We need 400 of these pins a year. Each rises 60 mm out of a driverless vehicle to pull a cart, in a dusty shop. Heights are from the top of the block that carries the pin, with the pin raised.

- Block: 30 mm thick, with a 24 mm through hole. The pin must come off it for repair; tools reach it from below.
- Plain bronze bush: 30.04 mm bore, from 60 to 183 mm. The pin slides in it.
- Cart plate: 6 mm thick, 33 mm hole, centred at 230 mm. It pushes sideways with 640 N at a start, 1,110 N at worst.
- A bought ball unit in the tip rolls under the plate until the hole arrives. Its cup is 22 mm across and 8.7 mm deep, under a 27 mm rim. The ball's top is 8 mm above the rim's seat, and must reach 256 mm.

The pin slides in bronze and rubs on a steel plate, so it wants a hard, ground surface. I cut it from surface-hardened, ground shafting and turn only the ends; thread and ball seat lie in the soft core.

The worst push acts 47 mm above the bush: 1,110 × 47 = 52 N m, which is 20 MPa in a solid 30 mm section. The pin measures 29.98 mm, for a running fit.

Above the shoulder it is 248 mm long, so the ball tops out at 256. The ball's seat is 22.1 mm wide, which leaves room for retaining compound, and 10 mm deep, so the cup hangs on its rim and not on the bottom. The seat ends at 238 mm, above the cart plate, which therefore bears on solid steel.

Below, a 23.98 mm spigot fits the block. It stops 1 mm short of the underside, so a washer and an M10 bolt pull the shoulder down tight.

CAD program (OpenSCAD, mm):

```openscad
// Tow pin.

$fn = 96;
eps = 0.01;

SLIP = 0.02;
PIN_D = 30;
PIN_TOP = 439;
PIN_SPIGOT = 24;
BALL_CUP = 22;
BALL_SUNK = 8.7;
BALL_RIM = 27;
BALL_OUT = 8;
BLOCK_Z = 153;
BLOCK_T = 30;
BLOCK_TOP = BLOCK_Z + BLOCK_T;
M10_PITCH = 1.5;
M10_TAP_DRILL = 8.5;

// A hole up from z = 0, open at the bottom.
module bore(d, depth) {
    translate([0, 0, -eps]) cylinder(d = d, h = depth + eps);
}

module blind_tap_m10(depth) {
    bore(10, depth);
    bore(M10_TAP_DRILL, depth + 3 * M10_PITCH);
}

// Revolves (diameter, z) about the z axis.
module turned(profile) {
    rotate_extrude() polygon([for (p = profile) [p[0] / 2, p[1]]]);
}

function solid_profile(profile) =
    concat([[0, profile[0][1]]], profile, [[0, profile[len(profile) - 1][1]]]);

// from the shoulder, which stands on the block
PIN_L = PIN_TOP - BALL_OUT - BLOCK_TOP;
PIN_FOOT = 1 - BLOCK_T;
PIN_THREAD = 22;
PIN_PROFILE = [
    [PIN_SPIGOT - 2, PIN_FOOT],
    [PIN_SPIGOT - SLIP, PIN_FOOT + 1],
    [PIN_SPIGOT - SLIP, 0],
    [PIN_D - SLIP, 0],
    [PIN_D - SLIP, PIN_L - 1.5],
    [BALL_RIM, PIN_L]
];
BALL_BORE = BALL_CUP + 0.1; // the ball unit bears on its rim, and retaining compound keeps it in
BALL_SEAT = [
    [BALL_BORE + 0.6, PIN_L + eps],
    [BALL_BORE + 0.6, PIN_L],
    [BALL_BORE, PIN_L - 0.3],
    [BALL_BORE, PIN_L - BALL_SUNK - 1.3]
];

module tow_pin() {
    difference() {
        turned(solid_profile(PIN_PROFILE));
        turned(solid_profile(BALL_SEAT));
        translate([0, 0, PIN_FOOT]) blind_tap_m10(PIN_THREAD);
    }
}

tow_pin();
```
